Closes the left end of a manipulator's hollow beam, under which a feed bar slides. Datum: backbone's front face; heights from the bar's top; lengths from the block's middle, which is 43 mm from the beam's end.
- Backbone: 10 mm plate behind, top at 91, within reach from its rear.
- Sheet cover: inside face 65 mm in front, inside top at 91, lower edge at −3. This block holds it.
- The bar's fittings pass below, up to 37 high and from 2 to 42 mm in front. An energy chain passes up to 3 high, and the screw heads on its moving end up to 4.7, 42 to 64 mm in front.
- A 5 mm cable and a 6 mm air tube enter through a backbone slot, 40 × 20, centred 24 mm inward and 53 high. They must turn inward along the beam.
- The chain's fixed end hangs from a small bracket at the inner end, 53 mm in front, top at 80.
- Load about 20 N; oil mist; 60 a year.

Two things pass below at different heights, so seen along the beam the block is an upside-down L. Its body ends 42 mm above the bar, 5 mm over the fittings. An 18 mm leg at the front drops to 8 mm and closes most of the end, 5 mm above the chain, 3.3 mm above the screw heads on its end and 5 mm in front of the bar's fittings.

The lines need a turning room. A pocket 42 mm long, 16 mm high and 60 mm deep opens to the slot and to the inner end, with 6.5 mm corners for the cutter.

The load is small, and the shape needs a pocket and threads on four sides, so it is milled from a 6061 block, 86 mm long. Two M8 threads take screws through the backbone. Four M5 threads in front hold the cover, spread over body and leg. Two M4 threads at the inner end hold the chain's bracket. An M6 thread in the outer end is left for accessories.

The model, in build123d:

```python
"""Left end block. x runs inward from its middle, y up with the bar's top at 1210, and z to the front from the backbone's front face."""

from dataclasses import dataclass
from build123d import *

BEAM_REAR = -59
BEAM_FRONT = -136
BEAM_TOP = 1303
BACKBONE_T, COVER_T = 10, 2
BACKBONE_FRONT, BACKBONE_TOP = BEAM_REAR - BACKBONE_T, BEAM_TOP - COVER_T
END_L, END_LEG, END_NOTCH_TOP = 86, 18, 1252
LEFT_END_LOW = 1218  # the energy chain passes under the left end block
COVER_SCREW_DX = 20
COVER_SCREW_Z = (1231, 1276)
CHAIN_H = 12
CHAIN_R = 37
FEED_CHAIN_Y = -122
FEED_CHAIN_LOW = 1207
FEED_CHAIN_TOP = FEED_CHAIN_LOW + 2 * CHAIN_R
LINE_Z = 1263  # where the air tube and the gripper cable enter the beam
PITCH = {3: 0.5, 4: 0.7, 5: 0.8, 6: 1, 8: 1.25, 10: 1.5, 12: 1.75, 24: 3}
CLEARANCE = {3: 3.4, 4: 4.5, 5: 5.5, 6: 6.6, 8: 9, 10: 11, 12: 13.5}
HEAD = {3: 5.5, 4: 7, 5: 8.5, 6: 10, 8: 13, 10: 16, 12: 18}
LEAD_IN = 0.5
EDGE_BREAK = 0.3  # on the cut edges that a hand meets
UP = (0, 0, 1)
DOWN = (0, 0, -1)
RIGHT = (1, 0, 0)
LEFT = (-1, 0, 0)
SIDES = (-1, 1)


def at(point, up=UP, along=None):
    return Location(Plane(origin=point, x_dir=along, z_dir=up))


def pair(dx, y):
    return [(-dx, y), (dx, y)]


def level(points, z):
    return [(x, y, z) for x, y in points]


def turned(profile):
    """A solid of revolution about z, from the corners (r, z) of its half section."""
    with BuildPart() as solid:
        with BuildSketch(Plane.XZ):
            Polygon(*profile, align=None)
        revolve(axis=Axis.Z)
    return solid.part


@dataclass(frozen=True)
class Holes:
    """A row of a piece's hole table. Kinds: plain, tapped, sunk (counterbored), coned (countersunk), fitted (with a lead-in), mouth (a lead-in alone)."""
    kind: str
    d: float
    points: list
    deep: float
    into: tuple = DOWN
    blind: bool = False
    seat: float = 0
    fine: float = 0
    fit: str = "H7"
    broken: bool = False  # the mouth of a hole that stays open

    @property
    def pitch(self):
        return self.fine or PITCH[self.d]

    @property
    def drill(self):
        if self.kind == "tapped":
            return round(self.d - self.pitch + 0.001, 1)
        return CLEARANCE[self.d] if self.kind in ("sunk", "coned") else self.d

    @property
    def mouth(self):
        return HEAD[self.d] + 1 if self.kind == "sunk" else 2.24 * self.d

    @property
    def drilled(self):
        return self.deep + 3 * self.pitch if self.kind == "tapped" and self.blind else self.deep

    def profile(self):
        r = self.drill / 2
        if self.kind == "tapped":
            wall = [(self.d / 2, 0), (self.d / 2, -self.deep), (r, -self.deep)] if self.blind else [(self.d / 2, 0)]
            r = r if self.blind else self.d / 2
        elif self.kind == "sunk":
            wall = [(self.mouth / 2, 0), (self.mouth / 2, -self.seat), (r, -self.seat)]
        elif self.kind == "coned":
            wall = [(self.mouth / 2, 0), (r, r - self.mouth / 2)]
        elif self.kind in ("fitted", "mouth"):
            wall = [(r + LEAD_IN, 0), (r, -LEAD_IN)]
        else:
            wall = [(r, 0)]
        if self.broken:
            wall[:1] = [(self.d / 2 + EDGE_BREAK, 0), (self.d / 2, -EDGE_BREAK)]
        return list(dict.fromkeys([(0, 0), *wall, (r, -self.drilled), (0, -self.drilled)]))

    def places(self, place=Location(), sunk=None):
        """Where the screws or pins of these holes seat, with z out of the hole."""
        way = Vector(self.into)
        return [place * at(Vector(p) + way * (self.seat if sunk is None else sunk), -way) for p in self.points]


def drill(table):
    for holes in table.values():
        cutter = turned(holes.profile())
        with Locations(*holes.places(sunk=0)):
            add(cutter, mode=Mode.SUBTRACT)


END_SCREWS = pair(25, 1286)
END_D, END_EDGE = BACKBONE_FRONT - BEAM_FRONT - COVER_T, 2
COVER_SCREWS = [p for z in COVER_SCREW_Z for p in pair(COVER_SCREW_DX, z)]
LINE_ROOM_L, LINE_ROOM_D, LINE_ROOM_H = 42, 60, 16
HOOK_T = 3
HOOK_SCREW_DROP = 12
HOOK_SCREW_Y = 5
HOOK_TOP = FEED_CHAIN_TOP + CHAIN_H / 2 + HOOK_T
HOOK_SCREWS = Holes("tapped", 4, [(END_L / 2, HOOK_TOP - HOOK_SCREW_DROP, BACKBONE_FRONT - FEED_CHAIN_Y + s * HOOK_SCREW_Y) for s in SIDES], 8.5, LEFT, blind=True)


def end_block_holes(side):
    return {
        "cover screws": Holes("tapped", 5, level(COVER_SCREWS, END_D), 10, blind=True),
        "backbone screws": Holes("tapped", 8, level(END_SCREWS, 0), 18, UP, blind=True),
        "accessory hole": Holes("tapped", 6, [(side * END_L / 2, LINE_Z, 7)], 12, (-side, 0, 0), blind=True),
    }


def end_block_section(low):
    """Seen along the beam: the bar passes under it."""
    leg, top = END_D - END_LEG, BACKBONE_TOP
    with BuildSketch(Plane.YZ.offset(-END_L / 2)) as section:
        Polygon((END_NOTCH_TOP, 0), (top, 0), (top, END_D - END_EDGE), (top - END_EDGE, END_D), (low, END_D), (low, leg), (END_NOTCH_TOP, leg), align=None)
    return section.sketch


def line_room():
    with BuildSketch(Plane.YZ.offset(END_L / 2 - LINE_ROOM_L)) as floor:
        with Locations((LINE_Z, LINE_ROOM_D)):
            RectangleRounded(LINE_ROOM_H, LINE_ROOM_D + 10, 6.5, align=(Align.CENTER, Align.MAX))
    return floor.sketch


with BuildPart() as block:
    extrude(end_block_section(LEFT_END_LOW), amount=END_L, dir=RIGHT)
    extrude(line_room(), amount=LINE_ROOM_L, mode=Mode.SUBTRACT)
    drill(end_block_holes(-1) | {"bracket screws": HOOK_SCREWS})

result = block.part
```
